- Four of these let a 9 kg vacuum pump stand on a workshop bench without sliding or scratching it.
- Datum: the flat underside of the pump's cover. Each foot sits under an M4 tapped hole, 56 mm from the pump's axis.
- The cover is 5 mm thick there, with a solid base right above it, so no thread may reach further.
- The nearest screw head, 9 mm across, is centred 17 mm from the hole.
- Load: 22 N each at rest, up to 90 N if the pump is set down on one foot.
- Benches may be oily. Fitted and replaced by hand.
- 2,400 a year.

Grip and oil point to NBR rubber, moulded round the head of a bought M4 x 8 hexagon screw. The hexagon keys into the rubber, so the foot can be screwed in by hand without the stud spinning.

The head lies 3.6 mm below the top face. That leaves 4.4 mm of thread standing out, which stays inside the 5 mm cover. Under the head there is 4.6 mm of rubber before the recess in the sole, so metal never meets the bench.

At 22 mm across, the foot clears the nearest screw head by 1.5 mm. The recess, 12 mm wide at the sole, leaves a ring that bears 22 N at about 0.12 MPa. The side tapers by 0.3 mm over the 14 mm height, so the foot comes out of the mould.

The part in OpenSCAD (millimetres):

```openscad
// Foot. Moulded over the head of its stud.
// z = 0 is the sole; the top face, at z = 14, meets the underside of the pump's cover.

$fn = 96;

M4 = 4;
FOOT_R = 11;
FOOT_H = 14;
CHAMFER = 1;
eps = 0.01;

// The point at a distance from p on the line to q
function toward(p, q, distance) = p + distance * (q - p) / norm(q - p);

module hexagon(flats, height) {
    linear_extrude(height)
        circle(d = flats / cos(30), $fn = 6);
}

module hex_bolt() {
    translate([0, 0, -8])
        cylinder(d = M4, h = 8 + eps);
    hexagon(7, 2.8);
}

module foot() {
    inner = [6, 0];
    corner = [FOOT_R - 0.3, 0];
    rim = [FOOT_R, FOOT_H];

    difference() {
        rotate_extrude()
            polygon([
                [0, 3],
                [5, 3],
                inner,
                toward(corner, inner, CHAMFER),
                toward(corner, rim, CHAMFER),
                rim,
                [0, FOOT_H]
            ]);
        translate([0, 0, FOOT_H - 3.6])
            rotate([0, 180, 0])
                hex_bolt();
    }
}

foot();
```
